- Shuts a small bay in a quadcopter's tail from below. Some owners put a satellite receiver there, 12 x 10 x 5 mm, with a thin lead that leaves toward the front.
- Datum: midway between two screw bosses, at the level of their lower ends.
- Bosses: 9.1 mm to each side, 3.6 mm across, upright, bored for 1.7 mm tapping screws with 3.2 mm heads.
- The bay's roof falls toward the rear at 23°; above the datum it is 5.6 mm up.
- The rear wall is 7.5 mm behind the datum. The guard's lower edge there is 5.2 mm below it, and nothing may hang lower.
- Light duty: it carries a few grams, in knocks of 50 g.
- 12,000 a year.

With a sloping roof, a level cover would waste room at one end and pinch the receiver at the other. I tilt the cover by the same 23 degrees, which leaves an even 5.7 mm for a 5 mm receiver.

The load is next to nothing, so the plate is 1.2 mm measured upright, in nylon. It is narrow, with an ear on each side for the screws. The bosses are upright, so each ear has a level seat of its own, 1.2 mm thick, and a counterbore for the head. The screw then pulls straight although the plate leans.

At the front end a half-round groove, 1.8 mm wide and open upward, leads the receiver's wire out without pinching it. The rear end stops about 0.7 mm short of the wall.

A two-plate mould, parted along the tilted middle, makes it without slides.

CAD program (FreeCAD, mm):

```python
"""Rear cover. The brief's datum lies at (0, 64.4, 12); +y points to the rear and +z up."""

import FreeCAD as App
import Part
from FreeCAD import Vector
from math import radians, sin, tan

PLAY = 0.2
WELL_Z = 20.5
BAY_TILT = 23
BAY_SCREW_X, BAY_SCREW_Y, BAY_BOSS_D, BAY_BOSS_Z = 9.1, 64.4, 3.6, 12
BAY_SCREW_D = 1.7
COVER_T, COVER_Z = 1.2, 10.2  # underside between the screws
COVER_PLAN = [(3, 53), (5, 61.8), (11.6, 61.8), (11.6, 67), (4.6, 68), (4.4, 71.2)]
COVER_EAR_D, COVER_SEAT_Z = 5, 10.8
CHANNEL_D, CHANNEL_BORE, CHANNEL_Z, CHANNEL_L = 3.8, 1.8, 15.1, 5.5  # a half-round way for the receiver's lead, at the front end


def slope(angle):
    return tan(radians(angle))


def both_sides(half):
    """A closed outline from its +x half."""
    return [*half, *[(-x, *rest) for x, *rest in reversed(half)]]


def rounded_outline(corners):
    """A face from corners (u, v, radius)."""
    points = [Vector(u, v, 0) for u, v, r in corners]
    arcs = []
    for i, (u, v, r) in enumerate(corners):
        p = points[i]
        back = (points[i - 1] - p).normalize()
        ahead = (points[(i + 1) % len(points)] - p).normalize()
        half = back.getAngle(ahead) / 2
        middle = (back + ahead).normalize() * (r / sin(half) - r)
        reach = r / tan(half)
        arcs.append((p + back * reach, p + middle, p + ahead * reach))
    edges = []
    for i, (start, middle, end) in enumerate(arcs):
        edges.append(Part.Arc(start, middle, end).toShape())
        edges.append(Part.makeLine(end, arcs[(i + 1) % len(arcs)][0]))
    return Part.Face(Part.Wire(edges))


def tilted_block(bottom, top):
    """The space between two planes at the bay's tilt, with their heights given at the screws."""
    x, y0, y1 = 15, 50, 75
    rise0 = (BAY_SCREW_Y - y0) * slope(BAY_TILT)
    rise1 = (BAY_SCREW_Y - y1) * slope(BAY_TILT)
    side = Part.makePolygon([
        Vector(-x, y0, bottom + rise0),
        Vector(-x, y1, bottom + rise1),
        Vector(-x, y1, top + rise1),
        Vector(-x, y0, top + rise0),
        Vector(-x, y0, bottom + rise0),
    ])
    return Part.Face(side).extrude(Vector(2 * x, 0, 0))


def cover_channel(width):
    """A groove with a round floor, open upward."""
    r, y = width / 2, COVER_PLAN[0][1] - 1
    left, right = Vector(-r, y, CHANNEL_Z), Vector(r, y, CHANNEL_Z)
    floor = Part.Arc(left, Vector(0, y, CHANNEL_Z - r), right).toShape()
    walls = Part.makePolygon([right, right + Vector(0, 0, 4), left + Vector(0, 0, 4), left])
    return Part.Face(Part.Wire([floor, *walls.Edges])).extrude(Vector(0, CHANNEL_L + 1, 0))


def make_rear_cover():
    """Closes the bay for the optional satellite receiver."""
    outline = rounded_outline(both_sides([(x, y, 2 if x > 10 else 1.2) for x, y in COVER_PLAN]))
    cover = outline.extrude(Vector(0, 0, WELL_Z)).common(tilted_block(COVER_Z, WELL_Z))
    channel = Part.makeCylinder(CHANNEL_D / 2, CHANNEL_L, Vector(0, COVER_PLAN[0][1], CHANNEL_Z), Vector(0, 1, 0))
    cover = cover.fuse(channel).removeSplitter()
    cover = cover.common(tilted_block(0, COVER_Z + COVER_T))
    cover = cover.cut(cover_channel(CHANNEL_BORE))
    for x in (BAY_SCREW_X, -BAY_SCREW_X):
        ear_h = BAY_BOSS_Z - COVER_SEAT_Z + 0.5
        ear = Part.makeCylinder(COVER_EAR_D / 2 - 0.2, ear_h, Vector(x, BAY_SCREW_Y, BAY_BOSS_Z - ear_h))
        cover = cover.fuse(ear).removeSplitter()
        cover = cover.cut(Part.makeCylinder(BAY_BOSS_D / 2 + PLAY, 3, Vector(x, BAY_SCREW_Y, BAY_BOSS_Z)))
        cover = cover.cut(Part.makeCylinder(BAY_SCREW_D / 2 + 0.1, 4, Vector(x, BAY_SCREW_Y, BAY_BOSS_Z - 2)))
        cover = cover.cut(Part.makeCylinder(BAY_SCREW_D, 3, Vector(x, BAY_SCREW_Y, COVER_SEAT_Z - 3)))
    return cover.removeSplitter()


result = make_rear_cover()
Part.show(result)
```
